Job: hold the screw that tensions a toothed belt on a dispensing robot's cross axis. The belt's idler sits on a slide against the flat rear face of a beam, and the screw pushes that slide away from your part.

From the idler's axis, the slide's pushed face is 30 mm away, and it can come 3.5 mm nearer to you. The beam has two M4 threads 42 mm from the axis, 36 mm apart across the belt's line, in an 8 mm wall. The screw is an M4 x 20 cap screw on the belt's centre line, 8 mm off the beam's face, turned with a hex key from the far side. Belt tension is 45 N in each run, so 90 N on the screw. Indoor use, adjusted perhaps once a year. Make 300 a year.

The part is a small block milled from 12.7 mm 6061 plate and anodised: 50 mm long, 10 mm thick along the belt. Its near face lies 37 mm from the idler's axis, so 3.5 mm remains when the slide is fully towards it.

The jack screw's thread runs through the whole 10 mm. That is two and a half diameters, which suits an aluminium thread that is turned under load. At 8 mm off the beam, the screw's 7 mm head clears the face by 4.5 mm.

The 90 N push tries to tip the block: 90 × 8 = 720 N mm, held by two M4 screws 5 mm from the tipping edge, or 72 N each. That is little for M4. Through 12.7 mm of block, 20 mm screws still find 7.3 mm of thread in the beam's 8 mm wall.

The model, in OpenSCAD:

```openscad
// Tension anchor.
//
// The origin is on the beam's face, midway between its two threads and 42 mm from the idler's axis.
// The slide lies towards -x, and the block stands off the beam towards -z.

$fn = 96;

PLATE_13 = 12.7;
M4 = 4;
M4_CLEARANCE = 4.5;
TENSION_HALF = 25;
TENSION_V = 18;
JACK_DROP = 8;
ANCHOR_T = 10;
CORNER_R = 2;
eps = 0.1;

module anchor_outline() {
    offset(r = CORNER_R)
        offset(delta = -CORNER_R)
            square([ANCHOR_T, 2 * TENSION_HALF], center = true);
}

module anchor() {
    difference() {
        translate([0, 0, -PLATE_13])
            linear_extrude(PLATE_13)
                anchor_outline();

        // bed
        for (y = [-TENSION_V, TENSION_V])
            translate([0, y, -PLATE_13 - eps])
                cylinder(d = M4_CLEARANCE, h = PLATE_13 + 2 * eps);

        // jack screw
        translate([0, 0, -JACK_DROP])
            rotate([0, 90, 0])
                cylinder(d = M4, h = ANCHOR_T + 2 * eps, center = true);
    }
}

anchor();
```
